Beside one channel of a syringe pump, a 4 mm rod slides lengthwise to work the end switches. One of these parts carries each end of the rod on the deck; the same design serves both.

Lengths are from the rod's end at rest.
- The rod's axis is 5.5 mm above the deck.
- A centring spring, 3.6 mm outside, pushes on the rod's end and needs 6 mm of length.
- At one end, a 2 mm pin 3.5 mm back from the rod's end points down through the deck to the switches. It may move 0.8 mm each way, no more.
- An O-ring lies round that pin in a 7.4 mm seat and stands 0.2 mm proud of the deck. This part must press it down.
- Deck screws: M2.5 from below, 9.2 and 14.6 mm beyond the rod's end, reaching 6.5 mm above the deck.
- Room: 4.5 mm to one side of the axis, 14 mm above the deck, 8.5 mm back along the rod, 28 mm beyond its end.
- Load: 40 N along the rod, through the pin.
- Drips, water, 70% ethanol; 4 to 40 °C.
- 1,000 a year.

One small block can guide the rod, house its spring, limit its travel and cover the seal. It is milled from 6061-T6 and anodised against water and ethanol.

The bore is 4.1 mm in diameter and 14 mm deep: 8 mm for the rod and 6 mm for the spring, which rests on the blind end. The block's face stays 0.5 mm short of the room limit along the rod.

A slot in the underside opens into the bore, so the pin can be pressed into the rod after the rod is in place. At 3.6 mm long it gives the 2 mm pin its 0.8 mm each way; at 2.2 mm wide it also keeps the rod from turning. The pin bears on about 3.4 mm of slot height, so 40 N makes 40 / (2 x 3.4) = 6 MPa.

The width of 8.5 mm covers the O-ring's seat with 0.55 mm to spare on each side, and clears the neighbour by 0.25 mm. Both M2.5 threads lie beyond the bore, because they reach up to its height. They are 7.5 mm deep, 1 mm more than the screws need.

The part in FreeCAD (millimetres):

```python
"""Limit block. z is height above the deck; y runs from the block's open face, 8 mm back from the rod's end at rest, towards the blind end."""

import FreeCAD as App
import Part
from FreeCAD import Vector

LIMIT_Z = 5.5
LIMIT_HOLE = 4.1
LIMIT_TRAVEL = 0.8
LIMIT_W = 8.5
LIMIT_L = 29
LIMIT_H = 12
LIMIT_BORE = 14
LIMIT_SCREWS = (17.2, 22.6)
LIMIT_TAP = 7.5
FLAG_IN = 4.5
FLAG_D = 2

block = Part.makeBox(LIMIT_W, LIMIT_L, LIMIT_H, Vector(-LIMIT_W / 2, 0, 0))
bore = Part.makeCylinder(LIMIT_HOLE / 2, LIMIT_BORE, Vector(0, 0, LIMIT_Z), Vector(0, 1, 0))

# the slot for the pin (FLAG in the names) ends the rod's travel
r = (FLAG_D + 0.2) / 2
end = FLAG_D / 2 + LIMIT_TRAVEL
y0 = FLAG_IN - end + r
y1 = FLAG_IN + end - r
outline = Part.Wire([
    Part.LineSegment(Vector(r, y0, 0), Vector(r, y1, 0)).toShape(),
    Part.Arc(Vector(r, y1, 0), Vector(0, y1 + r, 0), Vector(-r, y1, 0)).toShape(),
    Part.LineSegment(Vector(-r, y1, 0), Vector(-r, y0, 0)).toShape(),
    Part.Arc(Vector(-r, y0, 0), Vector(0, y0 - r, 0), Vector(r, y0, 0)).toShape(),
])
slot = Part.Face(outline).extrude(Vector(0, 0, LIMIT_Z))

screws = [Part.makeCylinder(1.25, LIMIT_TAP, Vector(0, y, 0)) for y in LIMIT_SCREWS]

for tool in [bore, slot] + screws:
    block = block.cut(tool)

result = block.removeSplitter()
Part.show(result)
```
